Design the piece that sits on a gripper motor's front face and carries three links and a home switch, 150 a year. From that face and the motor axis: the motor is 42 mm square, with a pilot 22 mm wide and 2 mm high and four M3 threads on a 31 mm square, usable 4 mm deep; the links' forks, 20.6 mm wide inside, turn on M3 screws 34 mm out and 8 mm up, at 120°, one of them square to a motor side. Inward of that one stands a switch of 12.8 × 5.8 × 6.5 mm, its back 19.8 mm out and its underside 4.75 mm up, with 3.2 mm pins below, two M2 holes 6.5 mm apart and 1.5 mm above its underside, and two 1 mm leads that must pass down beside the motor; a stall loads each pivot with 50 N down and 45 N outward, and the motor can reach 71 °C.

A warm motor face calls for ABS, printed solid on that face.

- **Disc:** 54 mm across and 5 mm thick, with a 22.4 mm bore over the pilot. Four M3 × 8 button heads bear on 4 mm steel sleeves, so they reach 4 mm into the motor and their clamp doesn't rest on plastic.
- **Lugs:** 20 mm wide, which leaves 0.3 mm a side in the forks. Their undersides rise at 45° and print without support. Away from the switch, their inner faces slope down into the disc at 25 mm radius. The pivots are drilled to size.
- **Switch:** it is screwed to a wall that rises 12 mm above the motor's face, with the nuts in slots from above. A pocket 2 mm deep, with a deeper well, makes room for its pins. A 1.5 mm bevel leads the lug's load from the wall into the disc.
- **Leads:** they climb out of the pocket and go down a 2.4 mm hole just outside the motor's side.

The part in FreeCAD (millimetres):

```python
"""Base. A disc on the motor's face, with three lugs for the links."""

from math import cos, radians, sqrt

import FreeCAD as App
import Part
from FreeCAD import Vector

BOLT_SQUARE = 31
PILOT_D = 22
M2_CLEAR = 2.4
PIVOT_HOLE = 3.2
BUTTON_HEAD_BORE = 6.5
M2_AF = 4
M2_NUT_H = 1.6
NUT_PLAY = 0.25
LEAD_IN = 0.5
SWITCH_SCREW_L = 14
LIMITER_D = 4.5
BASE_D, BASE_T = 54, 5
BASE_SEAT = 4  # the button heads bear at this height, on steel sleeves of the same length
PILOT_PLAY = 0.4
BASE_PIVOT_R, BASE_PIVOT_H = 34, 8
BASE_LUG_R = 5
BASE_LUG_ROOT = 25  # each lug's inner face runs out into the disc at this radius
WALL_FROM, WALL_TO, WALL_W, WALL_H = 19.8, 32, 17, 12
WALL_FOOT = 1.5  # a bevel leads the lug's load from the wall into the disc
SWITCH_NUT_R = 25.5
TROUGH_W, TROUGH_L, TROUGH_DEPTH = 3, 13, 2
POCKET_FLOOR, POCKET_PLAY = 3, 0.3  # under the switch, its leads and its screws' heads
RUNWAY_X, RUNWAY_W, RUNWAY_TO = -14.6, 4, 10.5  # the leads climb out of the pocket here
WELL_W, WELL_FLOOR = 2.5, 1  # under the switch's pins
LEAD_HOLE_D, LEAD_HOLE_AT = 2.4, (-8, 22.8)  # the switch's two leads go down through it
SWITCH_L = 12.8
SWITCH_W = 5.8
SWITCH_Z = 4.75
SWITCH_HOLE_PITCH, SWITCH_HOLE_Z = 6.5, 1.5
FINGER_ANGLES = (180, 300, 60)
LUG_W = 20
X, Y, Z = Vector(1, 0, 0), Vector(0, 1, 0), Vector(0, 0, 1)


def bolt_square():
    half = BOLT_SQUARE / 2
    return [Vector(x, y, 0) for x in (-half, half) for y in (-half, half)]


def switch_screw_places(r):
    return [Vector(-r, y, SWITCH_Z + SWITCH_HOLE_Z) for y in (-SWITCH_HOLE_PITCH / 2, SWITCH_HOLE_PITCH / 2)]


def rectangle(x0, x1, width, z):
    return Part.makePolygon([Vector(x0, -width / 2, z), Vector(x1, -width / 2, z), Vector(x1, width / 2, z),
                             Vector(x0, width / 2, z), Vector(x0, -width / 2, z)])


foot = BASE_PIVOT_R + BASE_LUG_R * sqrt(2) - BASE_PIVOT_H
reach = BASE_LUG_R / sqrt(2)
side = -LUG_W / 2
arc_start = Vector(BASE_PIVOT_R + reach, side, BASE_PIVOT_H - reach)
arc_top = Vector(BASE_PIVOT_R, side, BASE_PIVOT_H + BASE_LUG_R)
arc_end = Vector(BASE_PIVOT_R - BASE_LUG_R, side, BASE_PIVOT_H)
corners = [arc_end, Vector(BASE_LUG_ROOT, side, BASE_T), Vector(WALL_FROM, side, BASE_T),
           Vector(WALL_FROM, side, 0), Vector(foot, side, 0), arc_start]
edges = [Part.Arc(arc_start, arc_top, arc_end).toShape()]
edges += [Part.LineSegment(a, b).toShape() for a, b in zip(corners, corners[1:])]
lug = Part.Face(Part.Wire(edges)).extrude(Vector(0, LUG_W, 0))
lug = lug.cut(Part.makeCylinder(PIVOT_HOLE / 2, LUG_W, Vector(BASE_PIVOT_R, side, BASE_PIVOT_H), Y))
lug = lug.makeChamfer(LEAD_IN, [e for e in lug.Edges if isinstance(e.Curve, Part.Circle)])

base = Part.makeCylinder(BASE_D / 2, BASE_T)
# NEMA 17 pilot and bolt square
pilot_r = (PILOT_D + PILOT_PLAY) / 2
base = base.cut(Part.makeCylinder(pilot_r, BASE_T))
base = base.cut(Part.makeCone(pilot_r + LEAD_IN, pilot_r, LEAD_IN))
base = base.multiFuse([lug.rotated(Vector(0, 0, 0), Z, a) for a in FINGER_ANGLES]).removeSplitter()
for p in bolt_square():
    base = base.cut(Part.makeCylinder(LIMITER_D / 2, BASE_T, p))
    base = base.cut(Part.makeCylinder(BUTTON_HEAD_BORE / 2, BASE_T - BASE_SEAT, p + Vector(0, 0, BASE_SEAT)))

# The switch's wall, with two slots for its nuts
wall = Part.makeBox(WALL_TO - WALL_FROM, WALL_W, WALL_H, Vector(-WALL_TO, -WALL_W / 2, 0))
bevel_to = WALL_FOOT - WALL_FROM
bevel_from = bevel_to - (BASE_LUG_ROOT - WALL_FROM + 3 * WALL_FOOT)
bevel = Part.makeLoft([
    rectangle(bevel_from, bevel_to, WALL_W + 2 * WALL_FOOT, BASE_T),
    rectangle(bevel_from + WALL_FOOT, bevel_to - WALL_FOOT, WALL_W, BASE_T + WALL_FOOT),
], True, True)
base = base.fuse(wall).removeSplitter()
base = base.fuse(bevel).removeSplitter()
for place in switch_screw_places(WALL_FROM):
    base = base.cut(Part.makeCylinder(M2_CLEAR / 2, SWITCH_SCREW_L + 1 - SWITCH_W, place, -X))
for place in switch_screw_places(SWITCH_NUT_R):
    half = (M2_AF + NUT_PLAY) / 2
    corner = half / cos(radians(30))
    outline = [(-half, WALL_H), (-half, -corner / 2), (0, -corner), (half, -corner / 2), (half, WALL_H), (-half, WALL_H)]
    slot = Part.Face(Part.makePolygon([place + Vector(0, y, z) for y, z in outline]))
    base = base.cut(slot.extrude(Vector(-M2_NUT_H - NUT_PLAY, 0, 0)))
base = base.cut(Part.makeBox(TROUGH_W, TROUGH_L, TROUGH_DEPTH,
                             Vector(-SWITCH_NUT_R - M2_NUT_H / 2 - TROUGH_W / 2, -TROUGH_L / 2, WALL_H - TROUGH_DEPTH)))

# The switch stands in a pocket that opens into the pilot's bore
pocket_w = SWITCH_L + 2 * POCKET_PLAY
pocket_h = BASE_T + WALL_FOOT - POCKET_FLOOR
base = base.cut(Part.makeBox(WALL_FROM, pocket_w, pocket_h, Vector(-WALL_FROM, -pocket_w / 2, POCKET_FLOOR)))
base = base.cut(Part.makeBox(RUNWAY_W, RUNWAY_TO, pocket_h, Vector(RUNWAY_X - RUNWAY_W / 2, 0, POCKET_FLOOR)))
base = base.cut(Part.makeBox(WELL_W, SWITCH_L, BASE_T,
                             Vector(SWITCH_W / 2 - WALL_FROM - WELL_W / 2, -SWITCH_L / 2, WELL_FLOOR)))
base = base.cut(Part.makeCylinder(LEAD_HOLE_D / 2, BASE_T, Vector(*LEAD_HOLE_AT, 0)))

result = base.removeSplitter()
Part.show(result)
```
